This part joins an external rotor's core, hub and fan wheel, and forms the motor's cage. Heights are from the mounting wall. The core, 102.6 mm inside and 137 mm outside, lies from 56 to 96, with 30 skewed 6 mm holes on a 110.2 mm circle for the cage. A grooved steel hub bush, up to 39 mm across, lies on the axis from 107 to 141.5. The coils inside reach 89 mm across and height 115. A wheel plate, 1.2 mm thick with a 144 mm bore, has its front face at 30 and takes six M6 screws from behind on a 160 mm circle; the blades begin at a radius of 92 mm. Below, a fixed sealing groove between 130.8 and 138.2 mm diameter has its floor at 20; its inner wall rises to 29 and its outer wall, 143 mm across, to 26.5. The rotor may shift 0.5 mm toward it. Torque is 2.6 N m, 6 at start, at 1,270 rpm. Nothing may pass height 160. Yearly number: 20,000.

The cage has to be cast through the core's holes, so dome, end rings and wheel flange are cast with it in A380, round the bush. No fitted joint then lies between shaft bore and air gap, and all running faces can be cut in one holding.

The dome is about 3 mm thick. Eight ribs, 4 mm thick at the root and 17 mm deep, stiffen it against magnetic pull and stay 7 mm above the coils. The flange is 176 mm across and 7 mm thick, which gives the M6 screws about 6 mm of thread. A 143.9 mm spigot centres the wheel.

The rim ends at height 21.5, 1.5 mm above the groove's floor, so the 0.5 mm shift cannot make it touch. Three raised pads on the cone are for chucking. Eighteen pockets in the shoulder can take balancing plugs.

CAD program (CadQuery, mm):

```python
"""Rotor shell. Dome, cage and wheel flange: one casting through the core and round the bush."""

from math import cos, radians, sin, tan
import cadquery as cq

WHEEL_BACK = 30
PLATE_BORE = 144
SCREWS = 6
SCREW_PCD = 160
SCREW_ANGLE = 24
SCREW_D = 6
SCREW_SINK = 8  # countersink round each screw's tip
DOME_TOP, DOME_FLAT_R, KNEE_R, KNEE_Z, DOME_R, DOME_WALL = 142, 36, 53, 118.5, 54, 3
SHOULDER_R, SHOULDER_Z, ROTOR_R = 67.5, 105, 68.5
POCKETS, POCKET_PCD, POCKET_D, POCKET_DEPTH, POCKET_ANGLE = 18, 124.5, 6, 7.5, 3.5
PADS, PAD_R, PAD_TOP, PAD_SWEEP, PAD_ANGLE = 3, 42, 138, 35, 81
DIMPLE_D, DIMPLE_R, DIMPLE_ANGLE = 4, 25, 24
FLANGE_R, FLANGE_T = 88, 7
SPIGOT_R, SPIGOT_Z, SEAT_RELIEF, RELIEF_W = PLATE_BORE / 2 - 0.05, 28, 0.2, 2.5
RIM_Z, RIM_R, RIM_BORE_R = 21.5, 68.5, 66
END_RING_T, RING_RELIEF = 6.5, 0.5  # both end rings are bored clear of the air gap
CORE_Z, CORE_L, AIR_GAP = 56, 40, 0.3
CORE_TOP = CORE_Z + CORE_L
BARS, BAR_D, BAR_PCD, SKEW = 30, 6, 110.2, 12
DOME_RIBS, DOME_RIB_T, DOME_RIB_Z = 8, 4, 122  # they hold the air gap against the magnetic pull
BUSH_R, BUSH_TOP, CONE_R, CONE_FLOOR_R, SHAFT_TOP = 19.5, 141.5, 16, 12, 137
BUSH_Z, ABUTMENT_R, NOSE_R, HUB_Z, HUB_R = 107, 11, 14, 121, 22
KNURL_R, NECK_R, NECK_Z, NECK_W = 18, 16, 134, 4
SHAFT_D = 15
STATOR_R = 51


def polar(r, angle):
    return r * cos(radians(angle)), r * sin(radians(angle))


def section(*corners):
    """A half section to revolve, from corners (r, z) or (r, z, fillet radius)."""
    points = [c[:2] for c in corners]
    sketch = cq.Sketch().polygon(points + points[:1])
    for r, z, radius in [c for c in corners if len(c) == 3]:
        sketch = sketch.vertices(cq.selectors.NearestToPointSelector((r, z, 0))).fillet(radius).reset()
    return cq.Workplane("XZ").placeSketch(sketch)


def around(part, count, start=0):
    """Equally spaced copies of a part about the Z axis."""
    return cq.Workplane("XY").newObject(
        [part.rotate((0, 0, 0), (0, 0, 1), start + 360 / count * k).val() for k in range(count)]
    )


def screw_places():
    return [polar(SCREW_PCD / 2, SCREW_ANGLE + 360 / SCREWS * k) for k in range(SCREWS)]


def cage_bars():
    # round bars, skewed by one bar pitch
    circles = [
        cq.Wire.makeCircle(
            BAR_D / 2,
            cq.Vector(*polar(BAR_PCD / 2, share * SKEW), CORE_Z + share * CORE_L),
            cq.Vector(0, 0, 1),
        )
        for share in (0, 0.5, 1)
    ]
    return around(cq.Workplane(obj=cq.Solid.makeLoft(circles)), BARS)


def make_rotor_bush(stock=0):
    """The shaft's shoulder and the front bearing's inner ring both stop on its nose."""
    bore = SHAFT_D / 2
    return section(
        (bore - stock, BUSH_Z + 0.3 + stock), (bore + 0.3, BUSH_Z), (ABUTMENT_R, BUSH_Z), (NOSE_R, BUSH_Z + NOSE_R - ABUTMENT_R),
        (NOSE_R, HUB_Z), (KNURL_R, HUB_Z), (KNURL_R, NECK_Z), (NECK_R, NECK_Z), (NECK_R, NECK_Z + NECK_W),
        (BUSH_R, NECK_Z + NECK_W), (BUSH_R, BUSH_TOP), (CONE_R, BUSH_TOP), (CONE_FLOOR_R, SHAFT_TOP),
        (bore + 0.5, SHAFT_TOP), (bore - stock, SHAFT_TOP - 0.5 - stock),
    ).revolve()


bore, roof, face, ring = STATOR_R + AIR_GAP, DOME_TOP - DOME_WALL, WHEEL_BACK + FLANGE_T, CORE_Z - END_RING_T
clear, bars, bush = bore + RING_RELIEF, cage_bars(), make_rotor_bush()
pad = section((DOME_FLAT_R + 1, PAD_TOP), (PAD_R, PAD_TOP), (PAD_R + 0.3, PAD_TOP - 7)).revolve(PAD_SWEEP)

# dome ribs, with 2 degrees of draft
rib_h = roof - DOME_RIB_Z
draft = 2 * rib_h * tan(radians(2))
rib = (
    cq.Workplane("XY", origin=(DOME_FLAT_R, 0, DOME_RIB_Z))
    .rect(DOME_FLAT_R - draft, DOME_RIB_T - draft)
    .workplane(offset=rib_h)
    .rect(DOME_FLAT_R, DOME_RIB_T)
    .loft()
    .intersect(section((0, HUB_Z), (KNEE_R - 3.5, HUB_Z), (DOME_FLAT_R, roof), (0, roof)).revolve())
)

shell = (
    section(
        (BUSH_R + 0.3, DOME_TOP), (DOME_FLAT_R, DOME_TOP, 2), (KNEE_R, KNEE_Z, 8), (DOME_R, SHOULDER_Z, 1),
        (SHOULDER_R - 0.3, SHOULDER_Z, 0.5), (SHOULDER_R, CORE_TOP), (bore, CORE_TOP), (clear, CORE_TOP + 1),
        (clear, CORE_TOP + END_RING_T), (bore - 0.6, CORE_TOP + END_RING_T), (bore - 1.2, KNEE_Z - 1, 6),
        (DOME_FLAT_R - 1.5, roof, 2), (HUB_R + 0.7, roof, 2), (HUB_R, HUB_Z, 0.8),
        (NECK_R, HUB_Z), (NECK_R, BUSH_TOP), (BUSH_R, BUSH_TOP),
    )
    .revolve()
    .union(around(rib, DOME_RIBS))
    .cut(bush)
    .union(around(pad, PADS, PAD_ANGLE - PAD_SWEEP / 2))  # chucking pads on the cone
)

# pockets for balancing plugs; this rotor needs none
pocket = cq.Workplane(
    obj=cq.Solid.makeCone(
        POCKET_D / 2 - POCKET_DEPTH * tan(radians(4)),
        POCKET_D / 2,
        POCKET_DEPTH,
        cq.Vector(POCKET_PCD / 2, 0, SHOULDER_Z - POCKET_DEPTH),
        cq.Vector(0, 0, 1),
    )
).faces("<Z").edges().fillet(1)
shell = shell.cut(around(pocket, POCKETS, POCKET_ANGLE))

# drilled through as a drain in fans that hang inlet down
dimple = cq.Solid.makeCone(
    DIMPLE_D / 2 - tan(radians(20)),
    DIMPLE_D / 2,
    1,
    cq.Vector(*polar(DIMPLE_R, DIMPLE_ANGLE), DOME_TOP - 1),
    cq.Vector(0, 0, 1),
)
shell = shell.cut(cq.Workplane(obj=dimple))

flange = section(
    (clear, CORE_Z - 1), (bore, CORE_Z), (ROTOR_R + 0.3, CORE_Z), (ROTOR_R + 1, face, 1.5), (FLANGE_R, face), (FLANGE_R, WHEEL_BACK),
    (SPIGOT_R + RELIEF_W, WHEEL_BACK), (SPIGOT_R, WHEEL_BACK + SEAT_RELIEF), (SPIGOT_R, SPIGOT_Z + 0.3),
    (SPIGOT_R - 0.3, SPIGOT_Z), (RIM_R, SPIGOT_Z), (RIM_R, RIM_Z), (RIM_BORE_R, RIM_Z), (RIM_BORE_R, face),
    (RIM_BORE_R - 0.5, face), (RIM_BORE_R - 1, ring, 2), (clear, ring),
).revolve()
flange = (
    flange.copyWorkplane(cq.Workplane("XY", origin=(0, 0, face)))
    .pushPoints(screw_places())
    .cskHole(SCREW_D, SCREW_SINK, 90)
)

result = shell.union(flange).union(bars)
```
